Two small supports hold the front of a truck's removable plastic cover, one left and one right of the middle. Each stands on the edge of a steel shelf.

Interfaces, from the shelf's top face:
- one M6 screw, entering horizontally from the front, 20 mm up;
- the cover's inner wall rests on the support's front face;
- the cover's upper edge is 43 mm up, and nothing may show above it.

Load: a person leaning on the cover, 500 N at the screw, front to back. The screw is undone at every service. The finished thread must meet the cover's hole within 2 mm. We need 240 a year.

One screw close above a shelf needs no more than a small upright plate. A folded angle would add a bend and a second flange that carries nothing here.

It is laser-cut from S235, 28 wide, 33 high and 6 thick. The lean gives 500 x 20 = 10 N m at the shelf; the 28 x 6 root has 168 mm³, so the stress is about 60 MPa. The same 6 mm gives M6 six turns of thread, which suits a screw that is often undone.

The top ends 13 above the screw, 10 below the cover's edge, and has corners of radius 6. The thread is cut in a jig once the plate is welded to the shelf: a plate this short tilts easily in welding, and the 2 mm allowance should be left for the cover.

The part in CadQuery (millimetres):

```python
"""Front tab.

The origin lies on the screw's axis, in the rear face: x runs across, y up, z forward to the cover.
The shelf's top face is at y = -20.
"""

import cadquery as cq

TOP_SHELF_Z = 1250
TAB_T = 6
COVER_FRONT_SCREW = (237, 1270)

foot = TOP_SHELF_Z - COVER_FRONT_SCREW[1]
result = (
    cq.Workplane("XY")
    .moveTo(0, (foot + 13) / 2)
    .rect(2 * 14, 13 - foot)
    .moveTo(0, 0)
    .circle(6 / 2)
    .extrude(TAB_T)
    .faces(">Y")
    .edges("|Z")
    .fillet(6)
)
```
